This is the upstream half of a two-stage 40 mm fan: it ducts the air and carries one motor. The datum is the joint face, on the fan's axis; the other end, 32 mm away, lies under a sheet-metal guard. Both ends are 40 mm square, with 2.9 mm screws through on a 32 mm square. The downstream half offers a 5.2 mm spigot, 1.5 mm high, at (16, -16), a matching socket at (-16, 16), a 2.4 mm moulding pip at (-5.8, -5.8), and a 3.2 mm well at (-5.8, 5.8) for this half's own pip. The motor's 8 mm bearing tube has its shoulder 9 mm up and is flared at the joint side; its 19 mm driver board starts at 3.2 mm. The impeller is 36.5 mm across, occupies 5.5 to 24 mm and turns at 15,800 rpm. Four 0.8 mm leads leave at 34° from the x axis; the downstream motor's four join them at the side and run back along this half, past its inlet end. The air reaches 60 °C. Make 120,000 a year, V-0 rated, in moulds with at most four slides.

The duct needs a small, steady gap round the impeller, so I choose PBT-GF30 V0, which is stiff and holds its size in warm air. The bore starts at 37.2 mm and opens with 0.6° of draft toward the inlet, which leaves 0.4 to 0.6 mm at the blade tips.

The motor sits on a base 22 mm across and 3 mm thick. An 11 mm tower grips the bearing tube over about 8 mm, with 0.06 mm of press fit, and a countersink at the joint receives the flare.

Three vanes hold the base. Two are 1.6 mm thick. The third is 4.2 mm, because it hides a 1.9 mm groove for the four leads, open at the joint so that they can be laid in. A side pocket then lets these four and the downstream motor's four run out past the flange.

Spigot and socket sit round diagonal screw holes, so they locate the halves without taking duct area. A 3.2 mm well clears the pip. Four slides form the side pockets.

The model, in FreeCAD:

```python
"""Inlet frame."""

from math import radians, tan

import FreeCAD as App
import Part
from FreeCAD import Vector

DRAFT = 0.6
SLOPE = tan(radians(DRAFT))
FAN = 40
FAN_R = 4
HOLE_PITCH, FAN_HOLE = 32, 3.5
INLET_L = 32
FLANGE, DUCT_R, POST_FALL = 4.3, 21, 0.5
BORE, MOUTH, EDGE_BREAK = 37.2, 0.2, (0.3, 0.8)  # the inlet end's outer edge is broken, to ride over the sill as the fan slides into its bay in the switch
HUB_D, BASE_T, VANE_W, LEAD_VANE_W = 22, 3, 1.6, 4.2
LEAD_ANGLE = 34
LEAD_START = 7
GROOVE_W = 1.9
SPIGOT_D, SPIGOT_H, TIGHT = 5.2, 1.5, 0.06  # the halves of a fan are pushed together on two hollow spigots
PIP_AT, PIP_D, WELL_D = (-5.8, 5.8), 2.4, 3.2  # the sprue ends on a pip, which stands free in a well of the other half
TOWER_D, TOWER_H, TUBE_D, FLARE = 11, 9, 8, 0.8  # the motor's bearing tube is pressed into a tower and flared under it

O = Vector(0, 0, 0)
Z = Vector(0, 0, 1)


def spigot_at(hand):
    """The socket for the other half's spigot lies diagonally opposite."""
    return -hand * HOLE_PITCH / 2, HOLE_PITCH / 2


def profile(points):
    """A face in the XZ plane."""
    corners = [Vector(x, 0, z) for x, z in points]
    return Part.Face(Part.makePolygon(corners + corners[:1]))


length = INLET_L
hand = 1

lead = hand * LEAD_ANGLE
band = FAN_R * 2 ** 0.5
diagonal = Part.makeBox(2 * FAN, band, length, Vector(-FAN, -band / 2, 0))
core = Part.makeCylinder(DUCT_R, length).multiFuse(
    [diagonal.rotated(O, Z, angle) for angle in (45, -45)]
)

half = (HOLE_PITCH + 1) / 2
inset = FAN_R * tan(radians(1))
pocket = Part.makeWedge(
    -half, -FAN / 2, FLANGE, FLANGE + inset, -half + inset,
    half, -FAN / 2 + FAN_R, length - FLANGE, length - FLANGE - inset, half - inset,
)
# one pocket runs out through the flanges for the leads
pockets = Part.makeBox(FAN_R, HOLE_PITCH / 2, length, Vector(FAN / 2 - FAN_R, 0, 0))
pockets = pockets.multiFuse([pocket.rotated(O, Z, 90 * k) for k in range(4)])
pockets = pockets.cut(core)

reach = HOLE_PITCH / 2 ** 0.5 + FAN_R + 0.05
side = FAN / 2
mid = side - FAN_R
edge_z = length - EDGE_BREAK[1]
slab = profile([
    (-side, 0), (side, 0), (side, edge_z), (side - EDGE_BREAK[0], length),
    (-side + EDGE_BREAK[0], length), (-side, edge_z),
]).extrude(Vector(0, 2 * mid, 0)).translated(Vector(0, -mid, 0))
corner = profile([
    (0, 0), (FAN_R, 0), (FAN_R, edge_z), (FAN_R - EDGE_BREAK[0], length), (0, length),
]).revolve(O, Z, 90).translated(Vector(mid, mid, 0))
frame = slab.multiFuse(
    [slab.rotated(O, Z, 90)] + [corner.rotated(O, Z, 90 * k) for k in range(4)]
).removeSplitter()
frame = frame.cut(pockets)

# the corner posts fall toward the joint
frame = frame.cut(
    profile([
        (reach - POST_FALL, FLANGE + 0.2), (reach + 1, FLANGE + 0.2), (reach, length - FLANGE),
    ]).revolve(O, Z, 360)
)
rim = BORE / 2 + length * SLOPE
frame = frame.cut(
    profile([
        (0, 0), (BORE / 2, 0), (rim, length - 2), (rim + MOUTH, length), (0, length),
    ]).revolve(O, Z, 360)
)

# motor base on three fixed vanes
vanes = []
for k, width in enumerate((LEAD_VANE_W, VANE_W, VANE_W)):
    vane = Part.makeBox(BORE / 2 + 0.5, width, BASE_T, Vector(0, -width / 2, 0))
    vanes.append(vane.rotated(O, Z, lead + 120 * k))
base = Part.makeCylinder(HUB_D / 2, BASE_T).multiFuse(vanes)
base = base.cut(Part.makeCylinder(WELL_D / 2, BASE_T, Vector(PIP_AT[0], -PIP_AT[1], 0)))
frame = frame.fuse(base)

frame = frame.fuse(Part.makeCone(TOWER_D / 2, TOWER_D / 2 - TOWER_H * SLOPE, TOWER_H))
tube_r = (TUBE_D - TIGHT) / 2
frame = frame.cut(
    profile([
        (0, 0), (tube_r + FLARE, 0), (tube_r, FLARE), (tube_r, TOWER_H), (0, TOWER_H),
    ]).revolve(O, Z, 360)
)

# the lead drops through the base and lies in the wide vane
groove = Part.makeBox(
    DUCT_R + 1 - LEAD_START, GROOVE_W, GROOVE_W, Vector(LEAD_START, -GROOVE_W / 2, 0)
).fuse(
    Part.makeCylinder(GROOVE_W / 2 + 0.2, 2 * BASE_T, Vector(LEAD_START, 0, -BASE_T))
).rotated(O, Z, lead)
frame = frame.cut(groove)

for (x, y), d in ((spigot_at(hand), SPIGOT_D), (PIP_AT, PIP_D)):
    frame = frame.fuse(Part.makeCylinder(d / 2, SPIGOT_H, Vector(x, y, -SPIGOT_H)))
x, y = spigot_at(hand)
frame = frame.cut(
    Part.makeCylinder((SPIGOT_D - TIGHT) / 2, SPIGOT_H + 0.3, Vector(-x, -y, 0))
)

for z, direction, depth in (
    (-SPIGOT_H, Z, length / 2 + SPIGOT_H),
    (length, Vector(0, 0, -1), length / 2),
):
    for x in (-HOLE_PITCH / 2, HOLE_PITCH / 2):
        for y in (-HOLE_PITCH / 2, HOLE_PITCH / 2):
            frame = frame.cut(
                Part.makeCone(
                    FAN_HOLE / 2, FAN_HOLE / 2 - depth * SLOPE, depth, Vector(x, y, z), direction
                )
            )

result = frame.removeSplitter()
Part.show(result)
```
